Design the removable end of a basin mixer's spout, which holds the aerator and must look like a continuation of the 25 mm tube. It screws on an M22 x 1 nipple against a 25 mm shoulder; from that shoulder the nipple's end face stands at 7.5 mm, followed by a rubber washer (21 x 15 mm, 2.5 mm thick when free) and an aerator 9 mm long, 19.8 mm across, with a 20.8 mm rim 2.5 mm thick at its upper end. Users unscrew it to clear limescale, the water reaches 65 °C, and 20,000 are needed each year.

The sleeve is turned from CW617N brass tube, polished and chromed, and kept at 25 mm outside so that only a fine seam shows. A 0.2 mm chamfer breaks that edge.

Inside, the thread runs 9 mm deep. A 21 mm bore goes on to 12 mm, where it steps down to 20 mm. The aerator's rim rests on this step, so its upper face lies at 9.5 mm. That leaves 2 mm for the 2.5 mm washer, which is squeezed by 20% when the sleeve meets the shoulder.

The thread leaves 1.5 mm of wall. At 20 mm long the sleeve reaches 1.5 mm past the aerator and shields it from knocks. All bores open to the back, so a boring bar reaches them from there, and a 1 mm chamfer finishes the mouth.

The part in CadQuery (millimetres):

```python
"""Aerator sleeve, drawn mouth up: z = 0 meets the nipple's shoulder and z runs with the water."""

import cadquery as cq

SEAM = 0.2
EDGE = 0.4
TUBE_D = 25
SLEEVE_L = 20
AERATOR_D, AERATOR_PITCH, AERATOR_TAP_L = 22, 1, 9
INSERT_Z = 9.5
INSERT_RIM_L = 2.5
MOUTH_D, MOUTH_CHAMFER = 20, 1

sleeve = (
    cq.Workplane("XY")
    .circle(TUBE_D / 2)
    .extrude(SLEEVE_L)
    .faces("<Z").edges().chamfer(SEAM)
    .faces(">Z").edges().chamfer(EDGE)
    .faces("<Z").workplane().hole(AERATOR_D, AERATOR_TAP_L)
    .faces("<Z").workplane().hole(AERATOR_D - AERATOR_PITCH, INSERT_Z + INSERT_RIM_L)
    .faces("<Z").workplane().hole(MOUTH_D)
    .faces(">Z").edges(cq.selectors.RadiusNthSelector(0)).chamfer(MOUTH_CHAMFER)
)

result = sleeve
```
